We need the floor that closes the front of the spreader's chassis and keeps fertilizer out of it. Datum: the disc shaft's axis, x forward, at the rails' top.

- Two rails run fore and aft, faces at y ±240 and ±280, front ends at x 595. Cross members 40 wide lie flush at x -320, 270 and 575.
- M10 bolts stand at x 575 (y 0 and ±260), and at x 210, -175 and -360 (y ±260).
- The rear four also hold the hopper cradle's feet, which cover x -375 to -157 over each rail and must sit level.
- The disc motor hangs from a plate that fills x ±80 between the rails, flush with their top. Its bolt heads reach 64 from the axis and stand proud.
- A battery rises through the frame at x -477 to -343, y 22 to 218, with cables beside it.

Someone will put a 25 kg bag on it. It gets fertilizer dust and hosing. 300 a year.

One flat plate does the job, laser-cut from 3 mm S235 and powder coated. It is 975 × 560 mm, the full width over the rails. The cross members and the motor's plate hold it up every few hundred millimetres, so a bag needs no folded stiffeners.

The rear edge is the main shape choice. The cradle's feet need the same thickness under their whole length, so the plate runs back to x -375 over the rails. Between them it is cut away to x -305. That leaves 38 mm in front of the battery and 14 mm beside it, and the edge still laps the cross member by 5 mm. The two tongues left are 48 mm wide.

A 140 mm hole round the shaft clears the motor's bolt heads by 6 mm. The nine bolt holes are 12 mm for M10, which allows 1 mm of error each way in a welded frame.

CAD program (CadQuery, mm):

```python
"""Deck. The origin lies at the rails' top, 25 mm behind the disc shaft's axis, so x here is 25 more than in the brief."""

import cadquery as cq

SIDES = (1, -1)  # left, right
BOX_W = 40
RAIL_Y = 260
RAIL_REAR = -1010
RAIL_FRONT = 620
RAIL_IN, RAIL_OUT = RAIL_Y - BOX_W / 2, RAIL_Y + BOX_W / 2
TIE_X = 295
REAR_CROSS_X, MID_CROSS_X = RAIL_REAR + BOX_W / 2, -475
CROSS_X = (REAR_CROSS_X, MID_CROSS_X, -TIE_X, TIE_X, RAIL_FRONT - BOX_W / 2)
DECK_T, DECK_REAR, DECK_NOTCH, DECK_FRONT = 3, -350, -280, 625
DECK_BOLT_X = (CROSS_X[-1], 235)
CRADLE_BOLT_X = (-150, -335)
HOPPER_X = 25

notch = (
    cq.Workplane("XY", origin=(DECK_REAR, 0, 0))
    .rect(2 * (DECK_NOTCH - DECK_REAR), 2 * RAIL_IN - 16)
    .extrude(DECK_T)
    .edges("|Z")
    .fillet(10)
)
hopper = cq.Workplane("XY").center(HOPPER_X, 0).circle(70).extrude(DECK_T)
bolts = (
    cq.Workplane("XY")
    .pushPoints([(DECK_BOLT_X[0], 0)] + [(x, s * RAIL_Y) for x in DECK_BOLT_X + CRADLE_BOLT_X for s in SIDES])
    .circle(6)
    .extrude(DECK_T)
)

deck = (
    cq.Workplane("XY", origin=((DECK_REAR + DECK_FRONT) / 2, 0, 0))
    .rect(DECK_FRONT - DECK_REAR, 2 * RAIL_OUT)
    .extrude(DECK_T)
    .edges("|Z")
    .fillet(6)
    .cut(notch)
    .cut(hopper)
    .cut(bolts)
)

result = deck
```
